- Driven belt pulley on the hollow input shaft of a robot joint.
- Belt: HTD 5M, 10 mm wide, 1:1. One joint uses a 345 mm belt at 97.5 mm centres, the other 320 mm at 85.
- Datum: the bearing wall. The belt runs between 5 and 16 mm from it; a fixed plate lies at 20 mm.
- Shaft end: 4 mm off the wall, 39.94 outside, 29 bore, six M3 threads on a 34.5 circle.
- The shaft's 6808 bearing lies flush with the wall; its inner ring is 44.4 mm outside.
- Screws and washers on the wall, 24 mm or more from the axis, stand up to 3.2 mm high.
- A fixed cable sleeve, 24 mm outside, stands between the belt's two runs, from the wall to the plate. Its centre is 39.5 mm from the axis.
- A 26 mm tube, which turns only slowly, passes through the middle.
- Peak torque 3.8 N m, up to 4,540 rpm.
- Two per robot, 2,000 a year.

Both belts fix the same tooth count: (345 − 2 × 97.5) / 5 = 30, and (320 − 2 × 85) / 5 = 30. One pulley therefore serves both joints.

It is turned from 7075-T6 bar, and the tooth gaps are milled. The toothed part is 11 mm wide. One 51 mm flange, 1 mm thick, sits on the wall side, 0.8 mm clear of the screw heads there; the mating pulley guards the belt's other edge.

Six M3 screws clamp the pulley to the end of the hollow shaft. At peak each takes 3.8 / 0.01725 / 6 ≈ 37 N sideways, which friction holds. A 40 mm recess centres it on the shaft. The recess is 3.9 mm deep, so the end faces meet before the hub touches the bearing. The 29 mm bore clears the tube by 1.5 mm all round, and the screw heads end 1 mm below the fixed plate.

CAD program (CadQuery, mm):

```python
"""Arm shaft pulley. z = 0 is where the teeth begin, 5 mm off the bearing wall; z points away from the wall."""

import math
import cadquery as cq

M3_CLEAR = 3.4
PITCH, TEETH, RISE = 5, 30, 0.57
GROOVE, DEPTH = 3.2, 2.1
WIDTH, FLANGE = 11, 51
PULLEY_FLANGE = 1
ARM_TEETH = 5
BEARING_BORE = 40
SHAFT_BORE = 29
PULLEY_SPIGOT = ARM_TEETH - PULLEY_FLANGE
HUB = 44
CHAMFER = 0.3

tip_diameter = round(PITCH * TEETH / math.pi - 2 * RISE, 2)
low = -PULLEY_FLANGE - (PULLEY_SPIGOT - 0.1)  # The hub lies below the flange

# corners (diameter, z), with a chamfer on each corner that stands out
outside = [
    (HUB - 2 * CHAMFER, low),
    (HUB, low + CHAMFER),
    (HUB, -PULLEY_FLANGE),
    (FLANGE - 2 * CHAMFER, -PULLEY_FLANGE),
    (FLANGE, -PULLEY_FLANGE + CHAMFER),
    (FLANGE, -CHAMFER),
    (FLANGE - 2 * CHAMFER, 0),
    (tip_diameter, 0),
    (tip_diameter, WIDTH - CHAMFER),
    (tip_diameter - 2 * CHAMFER, WIDTH),
]
inside = [
    (BEARING_BORE + 2 * CHAMFER, low),
    (BEARING_BORE, low + CHAMFER),
    (BEARING_BORE, -PULLEY_FLANGE),
    (SHAFT_BORE + 2 * CHAMFER, -PULLEY_FLANGE),
    (SHAFT_BORE, -PULLEY_FLANGE + CHAMFER),
    (SHAFT_BORE, WIDTH - CHAMFER),
    (SHAFT_BORE + 2 * CHAMFER, WIDTH),
]
blank = (
    cq.Workplane("XZ")
    .polyline([(d / 2, z) for d, z in outside + inside[::-1]])
    .close()
    .revolve(360, (0, 0), (0, 1))
)

# a groove with a round root, whose flanks open outward by 0.3 in 3 mm
r = GROOVE / 2
root = tip_diameter / 2 - DEPTH + r
lean = 0.3 / 3
rise = math.sqrt(1 - lean**2)
inner = (root - r * lean, r * rise)
outer = (root + 3 - (r + 0.3) * lean, (r + 0.3) * rise)
groove = (
    cq.Workplane("XY")
    .moveTo(outer[0], outer[1])
    .lineTo(inner[0], inner[1])
    .threePointArc((root - r, 0), (inner[0], -inner[1]))
    .lineTo(outer[0], -outer[1])
    .close()
    .extrude(WIDTH)
    .val()
)

toothed = (
    cq.Workplane("XY")
    .polarArray(0, 180 / TEETH, 360, TEETH)
    .eachpoint(lambda loc: groove.moved(loc))
)
pulley = blank.cut(toothed)

# screw holes
screw_holes = (
    cq.Workplane("XY", origin=(0, 0, WIDTH))
    .polarArray(34.5 / 2, 0, 360, 6)
    .circle(M3_CLEAR / 2)
    .extrude(-(WIDTH + PULLEY_FLANGE + 0.5))
)

result = pulley.cut(screw_holes)
```
